A robot car's battery hangs under its deck, and students must be able to take it out from below. Datum: the middle of the pack's underside, x to the rear, y across, z up.
- Pack: 67 (x) by 86 (y) by 27 mm, 0.29 kg, its long edges along x rounded to 11 mm. Foam above presses it down.
- Deck underside at z 31.2, with M3 threads at (9.5, ±51) for screws from below.
- The pack's lead leaves one side at x -9, half way up. It goes up through the deck at (-9, 64.5), in a grommet whose flange is 25 mm across and stands 2 mm below the deck.
- Room: 37 mm to the rear; 17 mm below. In front a bolt head begins at x -35, but only above z 15.
- Hold the pack in every direction, with shocks of 10 g.
- 1,500 a year.

Holding the pack all round needs a support below and a stop on each side, but no closed box. One cross of sheet does it: a strap across the pack and an arm along it. I laser-cut it from 1.21 mm 5052-H32 and bend it, which suits 1,500 a year without a press tool.

The strap is 18 mm wide and centred at x 9.5, in line with the screws and clear of the lead. Its lower bends are rolled to 11.5 mm, so it cradles the pack's round edges with 0.5 mm of play. Its flanges lie flat on the deck, with 3.4 mm holes. At 10 g downward each side takes 14 N, 6.9 mm from the screw. The hole leaves 14.6 mm of sheet there, so that is 27 MPa, far below the alloy's yield of about 190 MPa.

The arm is 20 mm wide and turns up into two lips that stop the pack along x. They reach 35.2 mm from the middle, inside the rear limit, and at 9 mm high they pass under the bolt head. The corners of lips and flanges are rounded to 3 mm. The flange beside the lead's grommet needs this: its round corner clears the grommet by 0.8 mm, where a square one would run into it.

The model, in build123d:

```python
"""Battery tray. A strap that cradles the pack, and an arm with a lip before and behind it; z = 0 is the pack's underside"""

from build123d import *

SIDES = (-1, 1)  # left, right
CLEAR = {2.5: 2.8, 3: 3.4, 4: 4.5, 6: 6.6}  # clearance holes
SHEET = 2.28  # decks and carrier plates
LOWER_TOP = 71
LOWER_UNDER = LOWER_TOP - SHEET
BATTERY_X, BATTERY, BATTERY_R = 26.5, (67, 86, 27), 11  # three 26650 cells and their protection board
PAD_FITTED = 4.2
BATTERY_Z = LOWER_UNDER - PAD_FITTED - BATTERY[2]
TRAY_T, TRAY_BEND, TRAY_W, TRAY_ARM, TRAY_LIP, TRAY_PLAY, TRAY_END = 1.21, 1.21, 18, 20, 9, 0.5, 57
TRAY_SCREW, TRAY_CORNER, TRAY_CRADLE = (36, 51), 3, BATTERY_R + TRAY_PLAY


def pairs(spots):
    """Each spot and its mirror image across the centre line."""
    return [(x, s * y, *rest) for x, y, *rest in spots for s in SIDES]


leg, lip, top, strap_x = BATTERY[1] / 2 + TRAY_PLAY, BATTERY[0] / 2 + TRAY_PLAY, LOWER_UNDER - BATTERY_Z, TRAY_SCREW[0] - BATTERY_X
strap = [(-TRAY_END, top), (-leg, top), (-leg, 0), (leg, 0), (leg, top), (TRAY_END, top)]
arm = [(-lip, TRAY_LIP), (-lip, 0), (lip, 0), (lip, TRAY_LIP)]
knee = TRAY_BEND + TRAY_T
with BuildPart() as tray:
    for plane, line, radii, width in ((Plane.YZ.offset(strap_x), strap, (knee, TRAY_CRADLE, TRAY_CRADLE, knee), TRAY_W), (Plane.XZ, arm, TRAY_BEND, TRAY_ARM)):
        with BuildSketch(plane):
            with BuildLine():
                FilletPolyline(line, radius=radii)
                offset(amount=TRAY_T, side=Side.RIGHT)
            make_face()
        extrude(amount=width / 2, both=True)
    fillet(tray.edges().filter_by(Axis.Z).filter_by(lambda e: abs(e.center().Y) > TRAY_END - 0.1), TRAY_CORNER)
    fillet(tray.edges().filter_by(Axis.X).filter_by(lambda e: abs(e.center().Z - TRAY_LIP) < 0.01), TRAY_CORNER)
    with Locations(pairs([(strap_x, TRAY_SCREW[1])])):
        Hole(CLEAR[3] / 2)

result = tray.part
```
